- Keeps a rod seal in its recess in a small air cylinder, and stops the piston at the end of its stroke.
- All heights are from the face into which the recess is cut.
- Recess: 8.0 diameter, 8.4 at its chamfered edge, 3.2 deep, in steel. The seal ring, 1.78 thick, needs the lowest 2 mm.
- The face is an oval, 9.3 wide and 16.3 long inside its chamfered edge; the chamber just above it is 10 wide and 17 long.
- Rod: 4.96 diameter, sliding 3.4 mm through the middle; the steel bore below, 5.0 in diameter, guides it.
- Piston: flat aluminium underside, 8.2 wide inside its chamfer, which must come to rest at 0.7 above the face with up to 101 N.
- A 1.2 mm air inlet centred 0.6 above the face, at the side of the chamber, must stay open with the piston at rest.
- It is never taken out in service. Greased, dry air at 8 bar; 10,000 needed yearly.

One small round piece can both shut the recess and stop the piston. I turn it in brass, which cuts quickly and will not score the rod if they touch.

The shank is 1.2 long and leaves exactly the 2 mm that the seal needs. It measures 8.06 over the crests of a straight knurl, so it presses into the 8.0 recess without a thread or a clip. A small chamfer starts it.

The collar is 9 across and lies on the face round the recess, so the piston's blows go into the steel and not into the press fit. At 101 N it bears on about 8 mm² of that face, at 12 MPa. It is 0.7 high, which sets the piston's rest and leaves a gap round it for air from the inlet.

The bore is 5.1, a little larger than the housing's, so the rod is guided in one place only.

The part in CadQuery (millimetres):

```python
"""Seal retainer. Stepped bush that shuts the rod seal into its recess; its collar stops the piston and keeps the air inlet clear. z = 0 is the shank's end, 1.2 below the face into which the recess is cut"""

import cadquery as cq

MOUTH = 0.15  # chamfer on the shank's end
SEAL_SEAT_D = 8
RETAINER_H, RETAINER_PRESS, RETAINER_BORE = 1.2, 0.06, 5.1  # pressed in on the crests of a straight knurl
COLLAR_D, COLLAR_H = 9, 0.7

retainer = (
    cq.Workplane("XY")
    .circle((SEAL_SEAT_D + RETAINER_PRESS) / 2)
    .extrude(RETAINER_H)
    .faces(">Z")
    .workplane()
    .circle(COLLAR_D / 2)
    .extrude(COLLAR_H)
    .faces("<Z")
    .edges()
    .chamfer(MOUTH)
    .faces(">Z")
    .workplane()
    .hole(RETAINER_BORE)
)

result = retainer
```
